Both legs of a 360 g toy robot swing ±10° about one line through its plastic pelvis, and this piece carries them. Measured along that line from the robot's middle, the pelvis has bores from 11 to 19 mm on each side, 4.97 mm across on the left and 5.1 on the right but 0.14 wider at their inner ends, and is closed round the piece from the right, with room to 4 mm from the line between the bores; each thigh has a 5.15 mm bore, fills the space from 19.2 to 33.4 mm, needs 0.4 mm of end play, and must come off outward through a recess 7.9 mm across. A child who spreads the legs can briefly bend either end with 5.5 N m, and 200,000 sets are built a year.

One bar through both pelvis walls spreads the bending couple over 30 mm between the middles of the bores, about 183 N a side. Two short pins would lever their plastic bores open.

It is 5 mm steel wire, cold headed, which wastes almost no metal at this volume, then hardened, tempered and zinc plated. One blow upsets a collar, 7 mm across and 1.5 mm thick, whose face stops against the left bore's inner end. A knurl beside it, rolled 5.2 mm across for 3 mm from the collar, grips that bore, whose inner end is 5.11 mm across and would leave the plain bar 0.11 mm loose. The program draws the knurl as a plain band at the size of its crests.

The bar is 67.2 mm long, so each end stands 33.6 mm from the middle. A washer-head screw seats hard on the end and leaves the thigh its 0.4 mm. Each end is drilled 8.5 mm deep and tapped M2.5 for 7 mm, which keeps the hole well outside the pelvis wall, where bending is greatest.

There the solid section sees 5,500 / 12.3 = 450 MPa, but low-carbon wire, C10C, is sure of only about 350 MPa before it stays bent, and would miss that load by over a fifth. So the wire is 23MnB4, hardened and tempered after tapping and knurling to yield at 640 MPa, 1.4 times that stress. The knurl's grooves leave a core of about 4.8 mm, which sees at most 5,500 / 10.9 = 505 MPa, and the yield is still about 1.3 times that. This must be tested.

CAD program (CadQuery, mm):

```python
"""Hip axle."""

import cadquery as cq

HIP_AXLE_D = 5  # 23MnB4 wire, hardened and tempered to yield at 640 MPa
HIP_AXLE_END = 33.6
HIP_TUBE_X = 11
HIP_COLLAR = (7, 1.5)
HIP_KNURL = (5.2, 3)  # across its crests, and long from the collar
HIP_SCREW_D = 2.5
HIP_TAP_DEPTH = 7
HIP_DRILL = (2.05, 8.5)


r, end, (collar, thick), (drill, depth) = HIP_AXLE_D / 2, HIP_AXLE_END, HIP_COLLAR, HIP_DRILL
axle = cq.Workplane("XY").circle(r).extrude(end, both=True).edges("%CIRCLE").chamfer(0.4)
axle = axle.union(cq.Workplane("XY", origin=(0, 0, HIP_TUBE_X - thick)).circle(collar / 2).extrude(thick))
axle = axle.union(cq.Workplane("XY", origin=(0, 0, HIP_TUBE_X)).circle(HIP_KNURL[0] / 2).extrude(HIP_KNURL[1]))  # the knurl that grips the left bore, drawn as a plain band
for side in (">Z", "<Z"):
    axle = axle.faces(side).workplane(origin=(0, 0, 0)).cboreHole(drill, HIP_SCREW_D, HIP_TAP_DEPTH, depth)

result = axle
```
